Design the fixed frame round the hatch of a robotic mower. It continues the hatch's gloss black surface and hides the tray beneath. Annual quantity: 60,000.

Measure forward from the stop bar's front edge, sideways from the centre line, and upward from the tray's floor. The hatch reaches 235 mm forward and is 169 mm wide at the rear, less in front. Its surface is about 38 mm high in the middle and 31 mm at its rear sides. It opens upward about its front end, and its rear end must stay free to meet the stop bar.

The tray's rim is 17.5 mm high and 207 mm wide outside; the shell's opening ends 296 mm forward. Under the frame's front edge a light strip stands on the tray's floor, 17.4 mm high; it reaches 268.5 mm forward, and its ends run back along the sides to 192.5 mm. The stop bar's arms run under the frame, 97 to 100 mm out, up to 17 mm high and 57 mm forward. The tray has 4 mm screw holes 40 mm out at 251.5 mm forward, and 92 mm out at 49.5 mm forward, open from below.

It meets sun, rain and leaning hands.

The frame has to match the hatch's gloss and bear a leaning hand, so it is moulded in polycarbonate, which is glossy and tough. The grade must be black and UV-stabilised, for plain polycarbonate turns dull and brittle in the sun.

It is a U, open at the rear, so nothing stands between hatch and stop bar. The gap along the hatch's sides is about 1.1 mm. The top follows the hatch's crown, and a 1.8 mm radius softens the outer edge.

The top is 2.5 mm thick, the side walls are 2.7 to 2.9 mm, and the underside is hollow. The lower edge ends at the tray's rim, 17.5 mm up, so the stop bar's arms pass beneath it. The front ends 269.5 mm forward, well inside the shell's opening.

Six posts reach down to the tray's floor. Screws come up from below into cored holes in four of them, so the gloss face has no heads or plugs. Near the posts, a hand's weight goes straight to the tray. But with those four alone, each side would run over 200 mm from its rear post to its front one, and its open section twists easily: 100 N halfway would press its inner edge down by about 5 mm. So each side has a third post, without a screw, 90 mm out and 150 mm forward. It halves the free length, and the twist with it: midway between two posts, 100 N still presses the edge down by about 5 / 2 = 2.5 mm, which springs back. The third post is cored from below like the others, for a solid one would leave a sink mark in the gloss.

The gloss face would also sink over plain cored posts, for their walls are 2.6 mm thick at the root, as thick as the top. So a groove 1.5 mm wide and 0.8 mm deep runs round each post's root in the top's underside. Every hole ends 2.5 mm under the surface; if all stopped at one height, the rear ones would end over 4 mm below it.

The mould parts at the lower edge. The hollow's sides lean 4°, so the halves shut cleanly round the hatch opening without a slide.

CAD program (CadQuery, mm):

```python
"""Bezel. Forward is -y and z is up; the stop bar's front edge lies at y = -62.5, and the floor of the tray (here the console) at z = 232.5."""

import math
import cadquery as cq

THIN = 2.5
COVE = 1.2
SHUT_LEAN = 4  # of an edge along which a mould's halves shut on each other
PILOT = {2.9: 2.3, 3.5: 2.8, 4.2: 3.3}  # cored holes for thread-forming screws
BOSS = {2.9: 6, 3.5: 7, 4.2: 8.4}
CROWN_ROWS = [(-345, 253, 60, 251, 84, 245), (-310, 263, 68, 259, 94, 251), (-275, 267, 76, 262, 101, 252), (-240, 269, 81, 263, 104, 252), (-205, 270, 84, 264, 106, 253),
              (-170, 271, 85, 264, 107, 254), (-135, 271, 85, 264, 107, 254), (-100, 271, 85, 264, 107, 254), (-65, 270, 85, 263, 107, 253), (-30, 269, 85, 262, 107, 252)]
HATCH_END = -63.5
BEZEL_PLAN = [(64, -332, 42), (100, -250, 200), (102, HATCH_END, 2)]
HATCH_PLAN = [(61, -298, 44), (83, -215, 250), (85, HATCH_END + 10, 2)]
BEZEL_Z = 250
CONSOLE_Z = 230
BEZEL_EDGE = 1.8
CONSOLE_TOP = CONSOLE_Z + THIN
BEZEL_POSTS = [(40, -314), (92, -112)]
BEZEL_PROPS = [(90, -212.5)]  # posts without a screw, which bear a hand halfway along the sides
POST_GROOVE = (1.5, 0.8)  # width and depth of the groove round each post's root, against sink marks


def tan(degrees):
    return math.tan(math.radians(degrees))


def both(half):
    """A left half and its mirror image, as one outline."""
    return [*half, *((-x, *rest) for x, *rest in reversed(half))]


def pairs(places):
    """Each place on the left, and its twin on the right."""
    return [(side * x, y) for x, y in places for side in (1, -1)]


def blunt(plan, depth):
    """A plan whose corners keep a radius of 2 when it is moved inward by depth."""
    return [(x, y, max(r, depth + 2)) for x, y, r in plan]


def outline(corners, inset, level):
    """A closed wire through the corners (x, y, radius) of a convex, counterclockwise plan, moved inward by inset."""
    points = [cq.Vector(x, y, level) for x, y, _ in corners]
    arcs = []
    for k, (point, corner) in enumerate(zip(points, corners)):
        a = (point - points[k - 1]).normalized()
        b = (points[(k + 1) % len(points)] - point).normalized()
        turn = math.acos(a.dot(b))
        tip = point + cq.Vector(-a.y - b.y, a.x + b.x, 0) * (inset / (1 + a.dot(b)))
        r = max(corner[2] - inset, 0.25)
        reach = r * math.tan(turn / 2)
        middle = tip + (b - a).normalized() * (r * (1 / math.cos(turn / 2) - 1))
        arcs.append((tip - a * reach, middle, tip + b * reach))
    edges = []
    for arc, after in zip(arcs, arcs[1:] + arcs[:1]):
        edges += [cq.Edge.makeThreePointArc(*arc), cq.Edge.makeLine(arc[2], after[0])]
    return cq.Wire.assembleEdges(edges)


def pad(corners, z0, z1, draft, inset):
    """An outline carried from z0 to z1, narrowing by its draft."""
    return cq.Solid.makeLoft([outline(corners, inset, z0), outline(corners, inset + abs(z1 - z0) * tan(draft), z1)], True)


def peg(x, y, d, z0, z1, draft):
    """A round post or hole, d across at z0."""
    height = abs(z1 - z0)
    return cq.Solid.makeCone(d / 2, d / 2 - height * tan(draft), height, cq.Vector(x, y, z0), cq.Vector(0, 0, math.copysign(1, z1 - z0)))


def boss(x, y, size, root, top):
    """A screw boss with its nominal diameter at the top."""
    return peg(x, y, BOSS[size] + 2 * abs(top - root) * tan(0.6), root, top, 0.6)


def pilot(x, y, size, mouth, end):
    """The cored hole for a thread-forming screw."""
    return peg(x, y, PILOT[size] + 0.1, mouth, end, 0.6)


def eased(body, radius):
    """The body with the edges of its top face rounded."""
    return cq.Workplane(obj=body).faces(">Z").edges().fillet(radius)


def rounded(points):
    """The points on the smooth curve that a control polygon steers."""
    return [(a + b * 4 + c) * (1 / 6) for a, b, c in zip(points, points[1:], points[2:])]


def lofted(net, depth, base):
    """A solid lofted along y through a net of points, from depth below its surface down to base."""
    wires = []
    for i, row in enumerate(net):
        before, after, points = net[max(i - 1, 0)], net[min(i + 1, len(net) - 1)], []
        for j, point in enumerate(row):
            along = row[min(j + 1, len(row) - 1)] - row[max(j - 1, 0)]
            normal = (after[j] - before[j]).cross(along).normalized()
            if i in (0, len(net) - 1):
                normal = cq.Vector(normal.x, 0, normal.z)
                normal = normal * (1 / normal.dot(normal))
            points.append(point + normal * depth)
        first, last = points[0], points[-1]
        corners = [last, cq.Vector(last.x, last.y, base), cq.Vector(first.x, first.y, base), first]
        surface = cq.Edge.makeSpline(points, parameters=[float(k) for k in range(len(points))])
        wires.append(cq.Wire.assembleEdges([surface, *(cq.Edge.makeLine(a, b) for a, b in zip(corners, corners[1:]))]))
    return cq.Solid.makeLoft(wires)


def crown(depth):
    """A body with a shallow crown, a rounded shoulder and a bulging flank on each side."""
    net = []
    for y, top, sx, sz, fx, fz in CROWN_ROWS:
        flank, out = cq.Vector(fx - sx, 0, fz - sz), cq.Vector(sz - fz, 0, fx - sx)
        # out points away from the body, and bulges the flank
        arch = [cq.Vector(f * sx, y, top - (top - sz) * f * f) for f in (-0.3, 0, 0.3, 0.58, 0.82)]
        side = [cq.Vector(sx, y, sz) + flank * f + out * (0.44 * f * (1 - f)) for f in (0, 0.25, 0.5, 0.75, 1, 1.2, 1.4)]
        half = rounded(arch + side)
        net.append([cq.Vector(-p.x, y, p.z) for p in half[:0:-1]] + half)
    return lofted(net, depth, 225)


def bezel_body(depth, draft=2):
    return crown(depth).intersect(pad(both(blunt(BEZEL_PLAN, depth)), BEZEL_Z - depth, 280, draft, depth))


def bezel_hollow():
    return eased(bezel_body(THIN, SHUT_LEAN), COVE)


def hatch_gap():
    (x, y, r), *sides = HATCH_PLAN
    return pad(both([(x, y, r - 9.5), *sides]), 280, 240, 1, -0.8)


def below_crown(pegs, depth):
    """The pegs, ended at depth below the crown's surface."""
    body = crown(depth)
    return cq.Workplane().newObject([p.intersect(body) for p in pegs])


posts, (wide, deep) = pairs(BEZEL_POSTS + BEZEL_PROPS), POST_GROOVE
bezel = eased(bezel_body(0), BEZEL_EDGE).cut(bezel_hollow()).cut(hatch_gap())
# Each post fills the middle of its well, and leaves the groove
bezel = (
    bezel
    .cut(below_crown([peg(x, y, BOSS[3.5] + 0.9 + 2 * wide, BEZEL_Z, 275, 1) for x, y in posts], THIN - deep))
    .union(below_crown([boss(x, y, 3.5, 275, CONSOLE_TOP) for x, y in posts], 1))
    .cut(below_crown([pilot(x, y, 3.5, CONSOLE_TOP, 275) for x, y in posts], THIN))
)

result = bezel
```
